All of a drone's camera gimbal hangs from this plate, which stands on four soft mounts. Datum: the pan axis, seen from above; mm.
- Mounts below, 12 across, at (±36, ±58), each with an M3 thread on top.
- Pan motor below, 58 across, with M2.5 threads at (±10, ±10) and a hollow shaft; four leads pass down through it in a rubber bush for a 10 mm hole.
- Gimbal driver on top, with M3 screws at (±22, 35).
- Load: payload in a 3 g landing, 81 N down on the axis.
- The plate below has a 122 mm hole; if mounts tear, the gimbal must not fall through.
- 150 a year.

Four supports and one central load call for a cross. I cut it by laser from 3 mm aluminium 6061-T6: a 44 mm hub for the motor's screws, with a 14 mm wide arm to each mount.

Each arm takes 81 / 4 = 20 N. At the hub's edge, 46 mm from the mount, that is 0.94 N m on 21 mm³, or 45 MPa, about a sixth of the metal's yield. R4 fillets ease the corners there.

The mounts lie 68 mm from the axis, outside the 61 mm radius of the hole below, so the arms catch on its rim if the rubber fails.

The driver's screws fall almost on the centrelines of two arms, so they need no lugs. Their holes are tapped M3 in the plate; stress at them is about 33 MPa. The hub's 10 mm centre hole takes the bush for the leads.

The model, in FreeCAD:

```python
"""Gimbal plate."""

import math
import FreeCAD as App
import Part
from FreeCAD import Vector

M3_CLEAR = 3.4
M25_CLEAR = 2.9
GIMBAL_SCREWS = [(i * 10, j * 10) for i in (1, -1) for j in (1, -1)]
GIMBAL_MOUNTS = [(i * 36, j * 58) for i in (1, -1) for j in (1, -1)]
GIMBAL_HUB = 44
GIMBAL_ARM = 14
GIMBAL_PLATE_T = 3
DRIVER_Y = 35
DRIVER_SCREWS = 44
LINK_BORE = 10
FILLET = 4

hub_r = GIMBAL_HUB / 2
arm_r = GIMBAL_ARM / 2
reach = math.hypot(*GIMBAL_MOUNTS[0])

# One arm along +x, counterclockwise from hub to hub
fillet_y = arm_r + FILLET
fillet_x = math.sqrt((hub_r + FILLET) ** 2 - fillet_y ** 2)
center = Vector(fillet_x, -fillet_y, 0)
on_hub = center * (hub_r / (hub_r + FILLET))
on_arm = Vector(fillet_x, -arm_r, 0)
middle = center + (on_hub + on_arm - center * 2).normalize() * FILLET
side = [on_hub, middle, on_arm, Vector(reach, -arm_r, 0)]
arm = side + [Vector(reach + arm_r, 0, 0)] + [Vector(p.x, -p.y, 0) for p in reversed(side)]

angles = sorted(math.degrees(math.atan2(y, x)) for x, y in GIMBAL_MOUNTS)
arms = [[App.Rotation(Vector(0, 0, 1), a).multVec(p) for p in arm] for a in angles]

# Middles of the hub arcs that follow each arm
hub_middles = [Vector(0, -hub_r, 0), Vector(hub_r, 0, 0), Vector(0, hub_r, 0), Vector(-hub_r, 0, 0)]

edges = []
for i, p in enumerate(arms):
    following = arms[(i + 1) % len(arms)]
    edges += [
        Part.Arc(p[0], p[1], p[2]).toShape(),
        Part.LineSegment(p[2], p[3]).toShape(),
        Part.Arc(p[3], p[4], p[5]).toShape(),
        Part.LineSegment(p[5], p[6]).toShape(),
        Part.Arc(p[6], p[7], p[8]).toShape(),
        Part.Arc(p[8], hub_middles[i], following[0]).toShape(),
    ]
outline = Part.Face(Part.Wire(edges))
plate = outline.extrude(Vector(0, 0, GIMBAL_PLATE_T))


def hole(x, y, radius):
    return Part.makeCylinder(radius, GIMBAL_PLATE_T + 2, Vector(x, y, -1))


holes = [hole(0, 0, LINK_BORE / 2)]
holes += [hole(x, y, M3_CLEAR / 2) for x, y in GIMBAL_MOUNTS]
holes += [hole(x, y, M25_CLEAR / 2) for x, y in GIMBAL_SCREWS]
holes += [hole(s * DRIVER_SCREWS / 2, DRIVER_Y, 1.5) for s in (1, -1)]  # M3

result = plate.cut(holes)
Part.show(result)
```
